- Back wall of the hollow left door: the door seals press on it and intake air passes through it. 400 a year.
- Datum: x from the middle of the 3 mm gap between the doors, z from the door's foot. The door spans x 1.5 to 450 and is 1549 high.
- It lies on the skin's returns, x 1.5 to 29.5 and 422 to 450, and on 3 mm cap legs reaching 86 from foot and head. Those legs carry the bracket loads.
- 4 mm rivets through it also hold, on its rear face, the 3 mm meeting strip (x 19.5, five from z 71 to 1478), a catch bracket at foot and head (x 47 and 83, 71 from the end) and the stay bracket at the head (x 302 and 338, 52 from the end).
- Window centre x 225, z 1199.5. Clamping posts reach 147.1 sideways and 172.1 up and down from it. A 320 × 370 frame lies on the rear face.
- Air: 30 m³/h from 3445 mm² of skin slots, z 55.5 to 107.5, centred on x 225.
- Seals touch from 0.5 mm inside the head and foot.
- Earth stud M5 at x 385, z 1442.5.
- Dry room, mild detergent.

With the bracket loads taken by the cap legs, this part mainly has to close the door and stay flat. A plain laser-cut sheet of 1 mm DC01 does that; 1.5 mm would add about 2.2 kg (0.572 m² × 0.5 mm × 7.85).

It runs the full 1549 mm because the seals start 0.5 mm from the door's ends. Across, it stops 2 mm short of the meeting edge and 4 mm short of the hinge side.

The window opening is 300 × 350 mm. That clears the posts by 2.9 mm and leaves the frame a 10 mm lap all round.

Nine upright slots of 20 × 50 mm pass the air. They start at z 87.5, just above the cap leg, and total 8230 mm², 2.4 times the skin's slots, so the skin remains the narrower passage.

Ten rivets hold the long edges and eight go into the cap legs. The sheet is powder coated, with the earth land masked.

CAD program (FreeCAD, mm):

```python
"""Left liner. Drawn with x positive toward the hinges, then mirrored to its place at negative x; its front face lies on y = 0."""

import FreeCAD as App
import Part
from FreeCAD import Vector

WIDTH = 900
HEIGHT = 1800
HALF = WIDTH / 2
THIN = 1
THICK = 3
PLINTH = 85
HEADER = 160
SOFFIT = HEIGHT - HEADER
RIVET_HOLE = 4.3
GAP = 3
DOOR_Z = PLINTH + 2.5
DOOR_TOP = SOFFIT - 3.5
DOOR_H = DOOR_TOP - DOOR_Z
WINDOW_X = 225
WINDOW_Z = 1287
WINDOW_W = 250
WINDOW_H = 300
VENT_SLOT = (20, 4)
VENT_PITCH = (30, 12)
VENT_COUNT = (9, 5)
LINER_VENT_Z, LINER_VENT_H = 200, 50
CAP_RIVET_Z = 71
STAY_RIVET_Z = 52
EDGE_RIVETS_X = (19.5, HALF - 14)
EDGE_RIVETS_Z = [CAP_RIVET_Z + k * (DOOR_H - 2 * CAP_RIVET_Z) / 4 for k in range(5)]
OPENING_RIM = 25
STAY_DOOR = (320, 60)
CATCH_X = 65
BRACKET_PITCH = 36
BOND_AT = (385, 110)
DOOR_EARTH_Z = 1530


def block(u, v, depth, radius):
    """A rectangle over the ranges u in x and v in z, depth thick in y, with rounded corners."""
    box = Part.makeBox(u[1] - u[0], depth, v[1] - v[0], Vector(u[0], 0, v[0]))
    corners = [e for e in box.Edges if e.BoundBox.YLength > depth / 2]
    return box.makeFillet(radius, corners)


def span(size, middle=0):
    return middle - size / 2, middle + size / 2


def slot(x, z, length, width, depth):
    """An upright slot with round ends, centred on x and z."""
    r = width / 2
    low, high = span(length - width, z)
    outline = Part.Wire([
        Part.LineSegment(Vector(x + r, 0, low), Vector(x + r, 0, high)).toShape(),
        Part.Arc(Vector(x + r, 0, high), Vector(x, 0, high + r), Vector(x - r, 0, high)).toShape(),
        Part.LineSegment(Vector(x - r, 0, high), Vector(x - r, 0, low)).toShape(),
        Part.Arc(Vector(x - r, 0, low), Vector(x, 0, low - r), Vector(x + r, 0, low)).toShape(),
    ])
    return Part.Face(outline).extrude(Vector(0, depth, 0))


def pierce(part, d, points, reach=THICK):
    """Holes through the sheet that lies at y = 0."""
    holes = [Part.makeCylinder(d / 2, 2 * reach, Vector(x, -reach, z), Vector(0, 1, 0)) for x, z in points]
    return part.cut(holes)


CATCH_RIVETS, STAY_RIVETS = span(BRACKET_PITCH, CATCH_X), span(BRACKET_PITCH, STAY_DOOR[0])
CAP_RIVETS = [(x, CAP_RIVET_Z) for x in CATCH_RIVETS] + [(x, STAY_RIVET_Z) for x in STAY_RIVETS]

liner = block((GAP / 2 + 2 * THIN, HALF - 4 * THIN), (0, DOOR_H), THIN, 2)
openings = [block(span(WINDOW_W + 2 * OPENING_RIM, WINDOW_X),
                  span(WINDOW_H + 2 * OPENING_RIM, WINDOW_Z - DOOR_Z), THIN, 5)]
for i in range(VENT_COUNT[0]):
    x = WINDOW_X + (i - (VENT_COUNT[0] - 1) / 2) * VENT_PITCH[0]
    openings.append(slot(x, LINER_VENT_Z - DOOR_Z, LINER_VENT_H, VENT_SLOT[0], THIN))
liner = liner.cut(openings)
liner = pierce(liner, RIVET_HOLE, [(x, z) for x in EDGE_RIVETS_X for z in EDGE_RIVETS_Z])
liner = pierce(liner, RIVET_HOLE, CAP_RIVETS + [(x, DOOR_H - z) for x, z in CAP_RIVETS])
liner = pierce(liner, 5, [(BOND_AT[0], DOOR_EARTH_Z - DOOR_Z)])

result = liner.mirror(Vector(0, 0, 0), Vector(1, 0, 0))
Part.show(result)
```
